A quadcopter's battery is held by a 20 mm strap that loops under a rail on each side. This note is for the rail.

It stands on a flat plate 3.5 mm thick. With the plate's top as datum, two M2 screws come up through it, 36 mm apart, and reach 3.5 mm above it. The strap is about 2 mm thick, passes beneath the middle and is pulled upward by hand with as much as 60 N. It is threaded often, so nothing may cut it.

The craft is light and every gram counts. Keep the height under 8 mm, since the battery lies alongside. We build 12,000 of these a year, for use outdoors.

The load is a 60 N upward pull in the middle of a slim bridge. Aluminium 7075-T6, milled, keeps that bridge thin and holds an M2 thread. Left bare it would pit outdoors, so the rail is anodised black after tumbling.

The rail is 41 mm long, 4.6 mm wide and 6.3 mm high. The feet leave a span of 31.4 mm, with 3.4 mm of room for the strap under a 2.9 mm bar. Taken as simply supported at its screws, the bar sees 30 × 18 - 30 × 5 = 390 N mm. On a section modulus of 5.3 mm³, after the shallow groove in its top, that is about 74 MPa, far below yield.

A 1.6 mm radius joins each foot to the bar. The threads are 4.1 mm deep, so the screws clamp before they bottom. The top edges are chamfered by 0.4 mm and the ends slope off. Tumbling dulls the lower edges, where the strap bears.

The part in CadQuery (millimetres):

```python
"""Strap rail."""

import cadquery as cq

LOW = (True, True, False)
SIDES = (1, -1)
EDGE_BREAK = 0.4
M2 = 2
M2_TAP = 1.6
RAIL_SCREWS = 36
RAIL_LONG, RAIL_W, RAIL_H, RAIL_BAR = 41, 4.6, 6.3, 2.9
RAIL_FOOT, RAIL_GUSSET, RAIL_SLOPE = 4.8, 1.6, 1.5
RAIL_GROOVE, RAIL_GROOVE_DEPTH = (20, 1.8), 0.3
RAIL_RELIEF, RAIL_RELIEF_DEPTH = 6.6, 0.4  # under the bar, beside each foot
RAIL_THREAD, RAIL_DRILL = 4.1, 4.8


def drilled(depth, d):
    """A blind hole up from z = 0, with the drill's point."""
    return (
        cq.Workplane("XZ")
        .polyline([(0, 0), (d / 2, 0), (d / 2, depth), (0, depth + 0.3 * d)])
        .close()
        .revolve(360, (0, 0), (0, 1))
    )


end, span, under = RAIL_LONG / 2, RAIL_LONG / 2 - RAIL_FOOT, RAIL_H - RAIL_BAR
relief_x = span - RAIL_RELIEF / 2

rail = (
    cq.Workplane("XY")
    .slot2D(RAIL_LONG, RAIL_W)
    .extrude(RAIL_H)
    .faces(">Z")
    .edges()
    .chamfer(EDGE_BREAK)
)

relief = (
    cq.Workplane("XY")
    .box(RAIL_RELIEF, 2 * RAIL_W, under + RAIL_RELIEF_DEPTH, centered=LOW)
    .faces(">Z")
    .edges("|Y")
    .fillet(RAIL_GUSSET)
)
opening = cq.Workplane("XY").box(2 * relief_x, 2 * RAIL_W, under, centered=LOW)
for way in SIDES:
    opening = opening.union(relief.translate((way * relief_x, 0, 0)))
rail = rail.cut(opening)

for way in SIDES:
    slope = (
        cq.Workplane("XZ")
        .polyline([
            (way * (end - RAIL_SLOPE - 1), RAIL_H + 1),
            (way * (end + 1), RAIL_H - RAIL_SLOPE - 1),
            (way * (end + 1), RAIL_H + 1),
        ])
        .close()
        .extrude(RAIL_W, both=True)
    )
    rail = rail.cut(slope)

groove = (
    cq.Workplane("XY", origin=(0, 0, RAIL_H))
    .slot2D(*RAIL_GROOVE)
    .extrude(-RAIL_GROOVE_DEPTH)
)
rail = rail.cut(groove)

screw = cq.Workplane("XY").circle(M2 / 2).extrude(RAIL_THREAD).union(drilled(RAIL_DRILL, M2_TAP))
for way in SIDES:
    rail = rail.cut(screw.translate((way * RAIL_SCREWS / 2, 0, 0)))

result = rail
```
